Please design the inner end of a pool robot's scrubbing roller. It carries the roller's tube on a plain bush that turns on a fixed axle.

Zero is the tube's end face, plus is into the tube.
- Tube: 75 outside, 69 inside, with two opposite notches 4.76 wide and 8.5 deep.
- Sponge sleeve: passes the tube's end, to -3, and needs backing there at 75 mm diameter.
- Bush: body 15.8 x 8 long, entering from outside. Its 21 mm flange must rest at -4.9. Two keys, 2.4 wide and 3 long, reach out to radius 10.2 and must not turn.
- Foam core inside the tube: starts at +9.3.
- Beyond radius 25, stay within -4.

The roller has to flood and drain through this end. Load: 65 N radially, with the robot full of water and rocking on two rollers. Chlorinated water. 40,000 a year.

Acetal keeps its size in water, and moulding gives spigot, hub and keys in one shot. A 3 mm disc, 75 mm across, covers the tube's end and backs the sponge out to -3.

Behind it a ring 9 mm long plugs into the tube with 0.3 mm of play, short of the foam. Two 4.5 mm keys lie in the tube's notches, so cap and tube turn together without glue.

The hub runs from -4.9 to +9. Its 16 mm bore tapers a little and has a lead-in, and a slot across its mouth holds the bush's keys. Six 2 mm ribs carry the 65 N from hub to ring without a thick section that would sink. Between them, six 7 mm holes let water in and out.

The model, in FreeCAD:

```python
"""Roller cap. The tube's end face, zero in the brief, lies at z = 12 here; plus z is into the tube."""

import math
import FreeCAD as App
import Part
from FreeCAD import Vector

WALL, RIB = 3, 2
DRAFT, PIN_DRAFT = 1, 0.6
SLIP = 0.3  # play between mouldings that plug together
SLEEVE_IN = 9
TUBE_D, TUBE_WALL, TUBE_SPIGOT = 75, 3, 9  # 75 mm PVC pipe
KEY_W = 4.5
KEY_LONG = 8
BUSH_D = 16
BUSH_FLANGE_T = 1.5
BUSH_KEY = (2.4, 3)
HUB_D = 22
WASHER_T = 2
END_PLAY = 0.6
SPOKES, FLOOD_D, FLOOD_R = 6, 7, 23  # ribs, and the holes through which a roller floods and drains
DIVIDER_HUB = 6
HALVES = [0, 180]

ORIGIN, X_AXIS, Z_AXIS = Vector(0, 0, 0), Vector(1, 0, 0), Vector(0, 0, 1)


def slope(degrees):
    return math.tan(math.radians(degrees))


def peg(d, z0, z1, draft=0, at=(0, 0)):
    """A round body or hole: d across at z0, narrowing by its draft toward z1."""
    base, high = Vector(*at, z0), z1 - z0
    if draft:
        return Part.makeCone(d / 2, d / 2 - high * slope(draft), high, base)
    return Part.makeCylinder(d / 2, high, base)


def block(x0, x1, y0, y1, z0, z1, draft=0):
    """A rib, lug or window: that size at z0, narrowing by its draft toward z1."""
    shrink = (z1 - z0) * slope(draft)
    # a wedge narrows along its y, so it is stood up to narrow along z
    wedge = Part.makeWedge(x0, z0, -y1, -y1 + shrink, x0 + shrink,
                           x1, z1, -y0, -y0 - shrink, x1 - shrink)
    return wedge.rotated(ORIGIN, X_AXIS, 90)


def turned(points):
    """A body of revolution about z from its (radius, z) outline."""
    outline = Part.makePolygon([Vector(r, 0, z) for r, z in points + points[:1]])
    return Part.Face(outline).revolve(ORIGIN, Z_AXIS, 360)


TUBE_IN = SLEEVE_IN + WALL
TUBE_BORE = TUBE_D - 2 * TUBE_WALL
INNER_WASHER = DIVIDER_HUB / 2
CAP_HUB = INNER_WASHER + WASHER_T + END_PLAY + BUSH_FLANGE_T


def bush_seat(mouth, end):
    """A hub's bore, with a lead-in and a slot for the bush's keys."""
    r, (wide, long) = BUSH_D / 2, BUSH_KEY
    bore = turned([(0, mouth), (r + 0.5, mouth), (r, mouth + 0.5), (r - (end - mouth) * slope(PIN_DRAFT), end), (0, end)])
    return [bore, block(-HUB_D / 2 - 1, HUB_D / 2 + 1, -(wide + SLIP) / 2, (wide + SLIP) / 2, mouth, mouth + long + SLIP, DRAFT)]


def spigot(z0):
    """A ring that plugs into the roller tube, and two keys that lie in the tube's notches."""
    r, z1 = (TUBE_BORE - SLIP) / 2, z0 + TUBE_SPIGOT
    key = block(r - 1.5, TUBE_D / 2, -KEY_W / 2, KEY_W / 2, z0, z0 + KEY_LONG, PIN_DRAFT)
    keys = [key.rotated(ORIGIN, Z_AXIS, half) for half in HALVES]
    return [turned([(r - 2.8, z0), (r, z0), (r - 0.1, z1 - 1), (r - 0.7, z1), (r - 2.5, z1)]), *keys]


hub_end = TUBE_IN + TUBE_SPIGOT
cap = peg(TUBE_D, SLEEVE_IN, TUBE_IN).multiFuse([
    *spigot(TUBE_IN),
    peg(HUB_D + 0.4, TUBE_IN, hub_end, PIN_DRAFT),
    peg(HUB_D, CAP_HUB, SLEEVE_IN, -5),
]).removeSplitter()

rib = block(HUB_D / 2 - 1, TUBE_BORE / 2 - 2, -RIB / 2, RIB / 2, TUBE_IN, hub_end - 3, PIN_DRAFT)
cap = cap.multiFuse([rib.rotated(ORIGIN, Z_AXIS, k * 360 / SPOKES) for k in range(SPOKES)]).removeSplitter()

flood = peg(FLOOD_D, SLEEVE_IN, TUBE_IN, at=(FLOOD_R, 0))
cap = cap.cut([flood.rotated(ORIGIN, Z_AXIS, (k + 0.5) * 360 / SPOKES) for k in range(SPOKES)])
cap = cap.cut(bush_seat(CAP_HUB, hub_end)).removeSplitter()

result = cap
Part.show(result)
```
